Five mains-side power devices that together lose 7.4 W need cooling in an air stream of 1.4 l/s along x. Take z from the board's top, x from the front of a free strip 58 mm long, and y from the bare earthed lip beside it, which starts at z 22.4 (below z 21.9 the wall is insulated and lies 0.55 mm further back). The devices' backs, with a 0.3 mm pad, stand at y 4.5; their M3 screws reach at most 3.9 mm past the pad, at x 6, z 11.5 and at x 18.7, 29.7, 40.7 and 51.7, z 16.1; the packages end at z 19.4. Two 1.5 mm knurled pins, at x 13 and 46.2, y 2.1, carry the part on the board with a 1 mm shoulder. Other components begin at y 13.5 and the roof is at z 33.2. The part may be at 325 V, so it needs 2.5 mm to bare earthed metal. Yearly need: 20,000.

The devices' backs all lie in one plane, so a constant section works: 6063-T6 extrusion, sawn to 56 mm, then drilled and tapped in a jig.

The wall is 4.2 mm thick where the devices bolt on, which takes the full 3.9 mm of screw without it coming out at the back. It also leaves 1.35 mm of metal either side of the pin holes, which are 5 mm deep for 4 mm of pin.

Height is 29.5 mm, so the top stands at z 30.5, 2.7 mm under the roof. Just before the insulated part of the wall ends, the back steps away by 2.6 mm to keep its distance from the bare lip; a 45 degree slope joins the two thicknesses.

Three fins, 8 mm long and 1.3 thick at 4.1 pitch, point inward above the packages. The lowest clears them by 1.6 mm, and the tips end at y 12.2. The channels run along x, with the air. Corners have 0.5 mm radii for the extrusion die.

The part in CadQuery (millimetres):

```python
"""Primary heat sink.

x is the brief's x plus 50, y is the brief's, and z = 0 is the part's underside, 1 mm above the board's top.
TAB_HOLE_Z and BRIDGE_HOLE_Z are still heights above the board's top.
"""

import cadquery as cq

M3 = 3
SINK_T = 4.2
SINK_H = 29.5
SINK_LIFT = 1
SINK_RELIEF, SINK_BACK_H = 2.6, 17.5  # the live sink's back steps away from the bare earthed lip
SINK_PIN = 1.5
SINK_PIN_DEEP = 4
FIN_T, FIN_L, FIN_PITCH, FINS = 1.3, 8, 4.1, 3
TAB_HOLE_Z = 16.1
BRIDGE_HOLE_Z = 11.5
BRIDGE_X = 56
BOOST_DIODE_X = 79.7
SWITCH_XS = (68.7, 90.7, 101.7)
PRIMARY_SINK = ((51, 107), (63, 96.2), [(BRIDGE_X, BRIDGE_HOLE_Z)] + [(x, TAB_HOLE_Z) for x in (BOOST_DIODE_X, *SWITCH_XS)])


def make_sink(ends, pins, screws):
    length = ends[1] - ends[0]
    sink = (
        cq.Workplane("YZ", origin=(ends[0], 0, 0))
        .polyline([(0, 0), (SINK_T, 0), (SINK_T, SINK_H), (SINK_RELIEF, SINK_H), (SINK_RELIEF, SINK_BACK_H + SINK_RELIEF), (0, SINK_BACK_H)])
        .close()
        .extrude(length)
    )
    fins = (
        cq.Workplane("YZ", origin=(ends[0], 0, 0))
        .pushPoints([(SINK_T + FIN_L / 2, SINK_H - FIN_T / 2 - i * FIN_PITCH) for i in range(FINS)])
        .rect(FIN_L, FIN_T)
        .extrude(length)
    )
    sink = sink.union(fins).edges("|X").fillet(0.5)
    screw_holes = (
        cq.Workplane("XZ")
        .pushPoints([(x, z - SINK_LIFT) for x, z in screws])
        .circle(M3 / 2)
        .extrude(-SINK_T)
    )
    pin_holes = (
        cq.Workplane("XY")
        .pushPoints([(x, SINK_T / 2) for x in pins])
        .circle(SINK_PIN / 2)
        .extrude(SINK_PIN_DEEP + 1)
    )
    return sink.cut(screw_holes).cut(pin_holes)


result = make_sink(*PRIMARY_SINK)
```
